- Joins a picking arm's shoulder reducer to its upper arm tube, square to the shoulder axis.
- Datum: where the shoulder axis meets the tube's axis.
- Reducer output, 62 mm along the shoulder axis: 100 mm pilot, 2 mm high; eight M8 threads on a 72 mm circle; a 5 mm dowel midway between two of them, on 89 mm, standing 4 mm out; a 17 mm tube flange in the middle.
- A seal of 139 mm bore, 3 mm wide and 2.5 mm deep, faces a fixed rim of 149 mm.
- The eight screws must be driven from the far side. A cover goes there, 62 mm from the datum: spigot 103.7 mm, six M3 screws on 116 mm, O-ring 104 × 2.
- Tube: 100 mm outside, 95 mm bore, starting 150 mm from the datum; two 5.5 mm holes for M5 screws, 14 and 32 mm from its end, on the cover's side.
- Moment: 370 Nm peak. Rain and dust.
- Ten a year.

Three round ends meet in a hollow T, which suits a sand casting in A356: ten a year don't pay for a metal mould, and milling it from solid would cut most of the block away. All axes lie in one plane, which is the parting, and a core forms the inside.

Walls are 4 mm. The reducer's floor is 10 mm, or 8 mm under the screw heads once the pilot is bored. Its rim flares to 149 mm to hold the seal's groove. The opposite opening is 104 mm wide, so a driver reaches all eight screws.

The tube slides over a 94.7 mm spigot, 45 mm long, leaving 0.15 mm all round for adhesive; two cross screws secure it. With 5 mm of wall, the spigot sees about 12 MPa at 370 Nm.

The cover's rim is 10 mm wide on a 4 mm wall, so it freezes late. Chills on its face keep it sound where the M3 threads and O-ring seat are cut. The reducer's end is heavier still: floor and flare meet in over 14 mm of metal, which freezes last. It needs a riser on top of the flare and chills on its face, so that the pilot and the seal's groove are cut in sound metal.

The model, in build123d:

```python
"""Upper arm root."""

import math
from typing import NamedTuple
from build123d import *

class Drive(NamedTuple):
    """One size of joint cartridge. Its seam lies at z = 0, and the motor toward -z."""

    name: str
    d: float  # reducer, outside
    gear: float  # reducer, seam to back face
    case_circle: float
    case_screw: int
    case_screws: int
    out_d: float
    out_circle: float
    out_screw: int
    out_screws: int
    stator: tuple  # outside, bore, length
    bearing: tuple  # bore, outside, width
    board_d: float
    ratio: int
    sunk: float = 0  # how deep the reducer hangs in a pocket of the next link

    @property
    def cup_d(self):
        return self.stator[0] + 5

    @property
    def cup_at(self):
        return self.gear + self.bearing[2] + LIP

    @property
    def seat(self):
        return self.cup_at + CUP_FLANGE

    @property
    def ring(self):
        return 2.5 * (self.case_screw + 1)

    @property
    def floor_at(self):
        return self.cup_at + self.stator[2] + 2 * END_ROOM

    @property
    def brake_at(self):
        return self.floor_at + self.bearing[2] + FLOAT + LIP

    @property
    def board_at(self):
        return self.brake_at + BRAKE_FLANGE + STANDOFF

    @property
    def board_circle(self):
        return self.board_d - 9

    @property
    def plugs(self):
        """On the driver board: the bus, the motor's leads and the brake's leads."""
        bus, motor = {74: (57, 51), 54: (40.5, 37)}[self.board_d]
        return [*circle(bus, 1, BUS_TURN), *circle(motor, 1, BRIDGE_TURN), *circle(self.board_d - 15, 1, BRAKE_TURN)]

    @property
    def board_hole(self):
        return {74: 15.5, 54: 11}[self.board_d]

    @property
    def leads(self):
        """The motor's three leads, 1.5 or 0.5 mm2: the diameter of each, their grommet's bore, and the hole in the cup."""
        return {74: (2.4, 7, 8.5), 54: (1.6, 5.5, 7)}[self.board_d]

    @property
    def phase_holes(self):
        """Pitch and diameter of the board's holes for the motor's leads."""
        return {74: (6, 2.15), 54: (4.8, 1.2)}[self.board_d]

    @property
    def motor_ring_d(self):
        return {20: 34, 15: ENCODER_D}[self.bearing[0]]

    @property
    def shaft_d(self):
        """Both ends of the rotor shaft."""
        return self.bearing[0] - 0.2

    @property
    def pin(self):
        """The pin that lines up reducer, plate, cup and housing."""
        return circle(self.case_circle, 1, 180 / self.case_screws)[0]

    @property
    def dowel(self):
        """The dowel that clocks the next link on the output."""
        return circle(self.out_d - 11, 1, 180 / self.out_screws)[0]

    @property
    def groove(self):
        """Outside and inside diameter of the face seal's groove in the next link."""
        inside = self.d + (POCKET_ROOM + 3 if self.sunk else 1)
        return inside + 2 * SEAL_W, inside

    @property
    def tube_d(self):
        return {20: 14, 15: 9}[self.bearing[0]]

    @property
    def tube_bore(self):
        return {20: 11, 15: 6.5}[self.bearing[0]]

    @property
    def tube_seat(self):
        """The wire tube's end, under the output encoder's ring."""
        return self.tube_d - 0.6

    @property
    def bush(self):
        """Bore, outside and length of the dry bush that carries the wire tube's end in the rotor shaft."""
        return self.tube_d, self.tube_d + 2, {20: 8, 15: 6}[self.bearing[0]]


HEAVY = Drive("XL", 138, 56, 125, 6, 12, 100, 72, 8, 8, (85, 52, 30), (20, 32, 7), 74, 160)
MEDIUM = Drive("M", 93, 34, 84, 4, 8, 68, 48, 5, 8, (70, 42, 22), (20, 32, 7), 74, 120)
SMALL = Drive("S", 72, 25, 64, 3, 6, 50, 30, 4, 6, (50, 30, 14), (15, 24, 5), 54, 100)
LIP = 2
CUP_FLANGE = 5
END_ROOM = 2
BRAKE_FLANGE = 3
STANDOFF = 18
BUS_TURN, BRAKE_TURN, BRIDGE_TURN = 60, 165, 300  # on a driver board: the plug, the brake's leads and the three half bridges
ENCODER_D = 29
POCKET_ROOM = 1  # round a sunk reducer
DOWEL_HOLE, PIN_CLEAR = (5.05, 5.5), 3.2  # in the pieces that slip over them
FLOAT = 1
LEAD_IN = 0.5
SEAM, PILOT = 1, 2  # gap between two links; depth of a link's pilot on the reducer's output
SEAL_W = 3
SEAL_DEPTH = 2.5
CAST_WALL = 4
FLOOR = 10
CAP_RIM = 10
SPIGOT_L = 45
CAP_SEAT = (2.6, 1.5)
FLARE_D = 149  # round the shoulder's reducer
UPPER_TUBE, FORE_TUBE, ARM_TUBE_WALL = 100, 90, 2.5
ROOT_OFFSET = 62
ROOT_SOCKET = 150
FORE_OFFSET = 91
FORE_SOCKET = 138
BEND_D = 88
BEND_R = 76
BEND_IN = 124
BEND_OUT = 121
PITCH = {2.5: 0.45, 3: 0.5, 4: 0.7, 5: 0.8, 6: 1, 8: 1.25, 10: 1.5, 12: 1.75, 16: 2}
CLEAR = {2.5: 2.9, 3: 3.4, 4: 4.5, 5: 5.5, 6: 6.6, 8: 9, 10: 11, 12: 13.5, 16: 17.5}
X, Y, Z = Vector(1, 0, 0), Vector(0, 1, 0), Vector(0, 0, 1)
HANGING = (Align.CENTER, Align.CENTER, Align.MAX)
CUT = Mode.SUBTRACT
FLIP = Rot(180, 0, 0)


def sin(degrees):
    return math.sin(math.radians(degrees))


def cos(degrees):
    return math.cos(math.radians(degrees))


def frame(origin, z, x=None):
    """The place at origin whose z points along z."""
    z = Vector(z).normalized()
    x = Vector(x) if x is not None else X if abs(z.X) < 0.9 else Y
    return Plane(Vector(origin), x - z * x.dot(z), z).location


def circle(d, count, start=0):
    """Points on a bolt circle."""
    return [(d / 2 * cos(start + 360 * k / count), d / 2 * sin(start + 360 * k / count)) for k in range(count)]


def outline(points, plane=Plane.XZ):
    """A closed sketch. A point's third number is its corner: a radius, or a chamfer if negative."""
    with BuildSketch(plane) as sketch:
        Polygon(*[p[:2] for p in points], align=None)
        for u, v, *corner in points:
            if corner and corner[0]:
                vertex = sketch.vertices().sort_by_distance((u, v, 0))[0]
                (fillet if corner[0] > 0 else chamfer)(vertex, abs(corner[0]))
    return sketch.sketch


def drill(places, d, depth=None):
    """Holes from each place down its -z; through everything if no depth is given."""
    with Locations(*places):
        if depth:
            Cylinder(d / 2, depth, align=HANGING, mode=CUT)
        else:
            Cylinder(d / 2, 4000, mode=CUT)


def tap(places, d, depth):
    """Blind tapped holes from each place down its -z, drilled three pitches deeper."""
    drill(places, d, depth)
    drill(places, d - PITCH[d], depth + 3 * PITCH[d])


def ring(outside, bore, plane=Plane.XY):
    with BuildSketch(plane) as sketch:
        Circle(outside / 2)
        Circle(bore / 2, mode=CUT)
    return sketch.sketch


class End(NamedTuple):
    """One barrel of a cast housing, from the crossing of its axes outward."""

    kind: str  # "cap": closed by a cap; "floor": bolted to a reducer; "seat": holds a cartridge; "spigot": carries a tube
    way: Vector
    d: float
    length: float
    fits: object = None  # the cartridge, or the tube's diameter
    start: Vector = Vector(0, 0, 0)
    flare: tuple = ()  # a wider end: its diameter, and the lengths of its cone and its rim
    turn: float = 0  # of the cartridge in its seat, so that its plug has headroom

    @property
    def rim_d(self):
        return self.flare[0] if self.flare else self.d

    @property
    def seam(self):
        """The place of a seat's cartridge."""
        return self.face * Pos(0, 0, SEAM + self.fits.sunk) * Rot(0, 0, self.turn)

    @property
    def depth(self):
        """Of a seat, under its face."""
        return self.fits.seat - self.fits.sunk - SEAM

    @property
    def output(self):
        """The place of the reducer's output under a floor."""
        return self.face * FLIP

    @property
    def plane(self):
        return Plane(frame(self.start, self.way, Z))

    @property
    def face(self):
        return self.plane.location * Pos(0, 0, self.length)

    @property
    def spigot_d(self):
        return self.fits - 2 * ARM_TUBE_WALL - 0.3

    def turned(self, points):
        """A body of revolution about this barrel's axis."""
        with BuildPart() as part:
            revolve(outline(points), Axis.Z)
        return part.part.moved(self.plane.location)

    def outside(self, stock=0):
        r, length = self.d / 2, self.length + stock
        if self.kind == "spigot":
            neck, tip = self.spigot_d / 2 + stock, length + SPIGOT_L
            return self.turned([(0, 0), (r, 0), (r, length), (neck, length), (neck, tip, 0 if stock else -1), (0, tip)])
        if self.flare:
            wide, cone, rim = self.flare
            return self.turned([(0, 0), (r, 0), (r, self.length - rim - cone), (wide / 2, self.length - rim), (wide / 2, length), (0, length)])
        return self.turned([(0, 0), (r, 0), (r, length), (0, length)])

    def mouth(self, stock=0):
        """The radius of the opening."""
        if self.kind == "cap":
            return self.d / 2 - CAP_RIM - stock
        return self.spigot_d / 2 - 5 if self.kind == "spigot" else self.fits.d / 2 + 0.02 - stock

    def room(self):
        """The cored room, up to the rim, floor or ring."""
        r, length = self.d / 2 - CAST_WALL, self.length
        if self.kind == "spigot":
            neck = self.mouth()
            return self.turned([(0, 0), (r, 0), (r, length - 16), (neck, length - 4), (neck, length + SPIGOT_L + 10), (0, length + SPIGOT_L + 10)])
        top = length - self.depth - self.fits.ring if self.kind == "seat" else length - FLOOR
        return self.turned([(0, 0), (r, 0), (r, top, 3), (0, top)])

    def ring(self):
        """The part of a seat's barrel that stands inside the housing."""
        r, start = self.d / 2 - 1, self.length - self.depth - self.fits.ring
        return self.turned([(0, start), (r, start), (r, self.length - 1), (0, self.length - 1)])

    def bore(self, stock=0):
        """What is bored from outside; with stock, what is cored of it."""
        length, r = self.length, self.kind != "floor" and self.mouth(stock)
        top = length + 10
        lead_in = lambda r: [(r, length - LEAD_IN), (r + LEAD_IN, length), (r + LEAD_IN, top)]
        if self.kind == "seat":
            shoulder, neck = length - self.depth + stock, self.fits.cup_d / 2 + 0.75
            mouth = [(r, top)] if stock else lead_in(r)
            return self.turned([(0, shoulder - self.fits.ring - 7), (neck, shoulder - self.fits.ring - 7), (neck, shoulder), (r, shoulder), *mouth, (0, top)])
        if self.kind == "cap":
            seal = [(r, top)] if stock else [(r, length - CAP_SEAT[1]), (r + CAP_SEAT[0], length - CAP_SEAT[1]), (r + CAP_SEAT[0], top)]
            return self.turned([(0, length - FLOOR - 1), (r, length - FLOOR - 1), *seal, (0, top)])
        pilot = self.fits.out_d / 2 + 0.02
        return self.turned([(0, length - FLOOR - 1), (9, length - FLOOR - 1), (9, length - PILOT), (pilot, length - PILOT), *lead_in(pilot), (0, top)])

    def screws(self):
        """The places of its screws, on the face in which their holes begin."""
        if self.kind == "cap":
            return [self.face * Pos(x, y) for x, y in cap_holes(self.d)]
        if self.kind == "floor":
            return [self.face * Pos(x, y, -PILOT) for x, y in output_holes(self.fits)]
        if self.kind == "seat":
            return [self.seam * Pos(x, y, -self.fits.seat) for x, y in case_holes(self.fits)]
        return [frame(self.way * (self.length + along) + Y * (self.spigot_d / 2), Y) for along in (14, 32)]


def cap_holes(d):
    return circle(d - 8, 6, 30) if d > 100 else circle(d - 8, 4, 45)


def link_face(drive, output):
    """The seal's groove and the dowel's hole in a link that is bolted to an output."""
    extrude(ring(*drive.groove, Plane(output).offset(-drive.sunk)), SEAL_DEPTH, mode=CUT)
    drill([output * Pos(*drive.dowel, PILOT) * FLIP], *DOWEL_HOLE)


def pin_hole(drive, seam):
    drill([seam * Pos(*drive.pin, -drive.seat)], PIN_CLEAR, 6.5)


def output_holes(drive):
    return circle(drive.out_circle, drive.out_screws)


def case_holes(drive):
    return circle(drive.case_circle, drive.case_screws)


UPPER_ROOT = [End("floor", -Y, 124, ROOT_OFFSET, HEAVY, flare=(FLARE_D, 14, 6)), End("cap", Y, 124, 62), End("spigot", X, 110, ROOT_SOCKET, UPPER_TUBE)]
FORE_ROOT = [End("seat", Y, 104, FORE_OFFSET, MEDIUM, turn=150), End("spigot", X, 101, FORE_SOCKET, FORE_TUBE)]
BEND = [End("seat", -Y, BEND_D, BEND_IN - BEND_R, SMALL, -Y * BEND_R, turn=240), End("seat", X, BEND_D, BEND_OUT - BEND_R, SMALL, X * BEND_R, turn=240)]
GLAND_WAY = Z + (Y - X) * 0.45  # on the back of the wrist's bend
GLAND_AT = frame((X - Y) * (BEND_R * (1 - cos(45))) + GLAND_WAY.normalized() * (BEND_D / 2 - 0.2), GLAND_WAY)


def corner_of(ends, wall=0):
    """What joins the barrels of a housing besides their crossing: a dome or a quarter bend."""
    if ends is FORE_ROOT:
        r = ends[0].d / 2 - wall
        with BuildPart() as dome:
            with BuildSketch(Plane.XZ):
                Circle(r)
                Rectangle(r, r, align=(Align.MIN, Align.MAX), mode=Mode.INTERSECT)
            revolve(axis=Axis.Z)
        return [dome.part.moved(ends[0].plane.location)]
    if ends is BEND:
        with BuildPart() as bend:
            with BuildSketch(ends[0].plane.location * Rot(0, 0, 180)):
                Circle(BEND_D / 2 - wall)
            revolve(axis=Axis((BEND_R, -BEND_R, 0), -Z), revolution_arc=90)
        return [bend.part]
    return []


def housing_body(ends, stock=0):
    with BuildPart() as part:
        for body in [end.outside(stock) for end in ends] + corner_of(ends):
            add(body)
    return part.part


def housing_core(ends, stock=0):
    """The room inside a housing; with stock, as the sand core leaves it."""
    with BuildPart() as part:
        for body in [end.room() for end in ends if ends is not BEND] + corner_of(ends, CAST_WALL):
            add(body)
        for end in ends:
            if end.kind == "seat":
                add(end.ring(), mode=CUT)
        for end in ends:
            if end.kind in ("seat", "cap") or end.kind == "floor" and not stock:
                add(end.bore(stock))
    return part.part


ends = UPPER_ROOT

with BuildPart() as part:
    add(housing_body(ends))
    add(housing_core(ends), mode=CUT)
    for end in ends:
        if end.kind == "cap":
            tap(end.screws(), 3, 6.5)
        elif end.kind == "floor":
            drill(end.screws(), CLEAR[end.fits.out_screw], FLOOR)
            link_face(end.fits, end.output)
        elif end.kind == "seat":
            tap(end.screws(), end.fits.case_screw, 2 * end.fits.case_screw)
            pin_hole(end.fits, end.seam)
        else:
            drill(end.screws(), 5, 8)
    if ends is BEND:
        drill([GLAND_AT * Pos(0, 0, 1)], 16, 9)

result = part.part
```
